Each bore of our air cylinder has a 5 mm slot along its top, and this part seals it from inside at up to 8 bar. At the ends of the stroke the cushions raise that for a moment, to 12 bar at most.

It rests against two lands beside the slot, which slope at 4° and reach 4.7 mm from the slot's centre. Magnets beside the slot must hold it up when the air is off. A carriage runs along it at up to 1 m/s and pushes it 6.25 mm down into the bore, over ramps of 12° with bends of 80 mm radius.

The barrel is 888 mm long. At both ends the part runs on into a head 31 mm thick, through a guide 9.2 mm wide. There it is gripped, after a pin has levered it taut with 20 N. The head has a 5 mm pit for that pin, 27 mm from the barrel's end. We need 800 a year.

The part must be springy, magnetic and smooth, which points to hardened chromium steel strip, cut to length, ground along the edges and polished.

Thickness is a balance. At 0.2 mm the 80 mm bends cost 200,000 x 0.2 / 160 = 250 MPa at every pass. The cushions' 12 bar across the 5 mm slot costs 6 x (1.2 x 5² / 8) / 0.2² = 563 MPa. Hardened strip takes both.

A width of 9 mm overlaps the slot by 2 mm each side and leaves 0.2 mm in the head's guide. The upper edges are bevelled at 4° down to 0.06 mm, so that they lie flat on the lands.

Fitted, it is 948 mm from end to end, 30 mm into each head. The bow under the carriage takes up another 1.1 mm, so the flat strip is cut to 949.1 mm, with its two holes 943.1 mm apart. A 2.5 mm hole above each pit takes the pin, and the end corners are rounded at 2 mm so that they thread into the head.

CAD program (CadQuery, mm):

```python
"""Inner band, drawn as fitted: a flat strip, bowed elastically where the carriage stands.

x runs along the barrel from its middle, and z is up from the bore's axis.
"""

from math import radians, sqrt, tan
import cadquery as cq

BORE = 32
STROKE = 700
DEAD_LENGTH = 250
CARRIAGE_X = 17
HEAD_T = 31
HOOK_X = 27
HOOK_HOLE = 2.5
BARREL_L = STROKE + DEAD_LENGTH - 2 * HEAD_T
SLOT_W = 5
BAND_R = 80  # bends the band by 250 MPa
INNER_W, INNER_HALF, INNER_END_R = 9, BARREL_L / 2 + HEAD_T - 1, 2
INNER_T, INNER_DIP, INNER_TOE, INNER_RAMP = 0.2, 6.25, 66.5, 12
BEVEL_ANGLE, BAND_SEAT_W = 4, 9.4
BEVEL_RISE = (INNER_W - SLOT_W) / 2 * tan(radians(BEVEL_ANGLE))
BAND_SEAT_Z = sqrt(BORE**2 - BAND_SEAT_W**2) / 2
SLOT_FOOT = BAND_SEAT_Z + (BAND_SEAT_W - SLOT_W) / 2 * tan(radians(BEVEL_ANGLE))
INNER_Z = SLOT_FOOT - INNER_T


def mirrored(half):
    """A symmetric outline from the points of its right half."""
    return half + [(-u, v) for u, v in reversed(half) if u]


def band_corners(half, z, rise, toe, ramp):
    """Corners of a band's underside: level at z, and bowed by rise between the two toes."""
    heel = toe - abs(rise) / tan(radians(ramp))
    return [(-half, z), (-toe, z), (-heel, z + rise), (heel, z + rise), (toe, z), (half, z)]


INNER_PATH = band_corners(INNER_HALF, INNER_Z, -INNER_DIP, INNER_TOE, INNER_RAMP)


def band(path, thickness, section):
    line = cq.Wire.makePolygon([cq.Vector(x, 0, z + thickness / 2) for x, z in path]).fillet(BAND_R)
    return (
        cq.Workplane(cq.Plane((path[0][0], 0, path[0][1]), xDir=(0, 1, 0), normal=(1, 0, 0)))
        .polyline(section)
        .close()
        .sweep(cq.Workplane(obj=line), transition="transformed")
    )


def shifted(path):
    """A band's corners with the bow where the carriage stands."""
    return [path[0], *[(x + CARRIAGE_X, z) for x, z in path[1:-1]], path[-1]]


strip = band(shifted(INNER_PATH), INNER_T, mirrored([(INNER_W / 2, 0), (INNER_W / 2, INNER_T - BEVEL_RISE), (SLOT_W / 2, INNER_T)]))

# Each end has round corners, to thread into its head, and a hole by which it is pulled taut
corners = (
    cq.Workplane()
    .rect(2 * INNER_HALF + INNER_W, 2 * INNER_W)
    .extrude(BORE)
    .cut(cq.Workplane().rect(2 * INNER_HALF, INNER_W).extrude(BORE).edges("|Z").fillet(INNER_END_R))
    .cut(cq.Workplane().rect(2 * (INNER_HALF - INNER_END_R), 2 * INNER_W).extrude(BORE))
)
holes = (
    cq.Workplane()
    .pushPoints([(end * (BARREL_L / 2 + HOOK_X), 0) for end in (-1, 1)])
    .circle(HOOK_HOLE / 2)
    .extrude(BORE)
)
inner = strip.cut(corners).cut(holes)

result = inner
```
